When a small indoor robot turns against a chair leg, the ends of its front frame can strike it, and a soft part is wanted at each end to take the knock. Measured from the robot's centre line and the frame's front face, two horizontal rails end at 127 mm, with 74 mm of clear height between their level legs, and an upright brace 1.5 mm thick stands on the front face from 115 to 122 mm; the part sits just outside the brace, which is open behind between the rails. A rocking bumper hangs 18.5 mm ahead of the frame's face and comes 2.5 mm closer at this corner, which it must do freely; two are needed a year.

The pad has to stand out past the rail ends and stay clear of the bumper. Foam suits light knocks and cannot scratch furniture. It comes as strip with rounded corners, so each pad is only a cut to length.

The section is 12 mm wide and 15 mm deep. From the brace at 122 mm it reaches 134 mm, 7 mm beyond the rails. Its front is 3.5 mm behind the resting bumper; after the bumper has rocked in by 2.5 mm, 1 mm remains in front of the bare foam. The cable ties that hold the pad cross its front and are 1 mm thick, so lying on the surface they would use up all of that. They must be drawn tight enough to sink at least 1 mm into the foam; then neither they nor the pad hold the bumper back.

The length is 74 mm, which fills the height between the rails and keeps the pad from creeping up or down. Cable ties round the pad and the brace hold it, so no holes are needed, and the 4 mm corner radii keep the ties from cutting into an edge.

CAD program (build123d, mm):

```python
"""Corner pad.

The origin is in the middle of one end, 128 mm from the robot's centre line and 7.5 mm ahead of the frame's front face.
x points outward, y runs fore and aft, and z runs along the pad's height.
"""

from build123d import *

ANGLE_T = 1.5
UPPER_RAIL_Z = 116
LOWER_RAIL_Z = 39
CORNER_PAD = (12, 15)
CORNER_PAD_R = 4
CORNER_PAD_L = UPPER_RAIL_Z - LOWER_RAIL_Z - 2 * ANGLE_T


def plate(size, thickness, radius):
    """A rounded rectangle on z = 0."""
    with BuildSketch() as outline:
        RectangleRounded(*size[:2], radius)
    extrude(outline.sketch, thickness)


with BuildPart() as pad:
    plate(CORNER_PAD, CORNER_PAD_L, CORNER_PAD_R)

result = pad.part
```
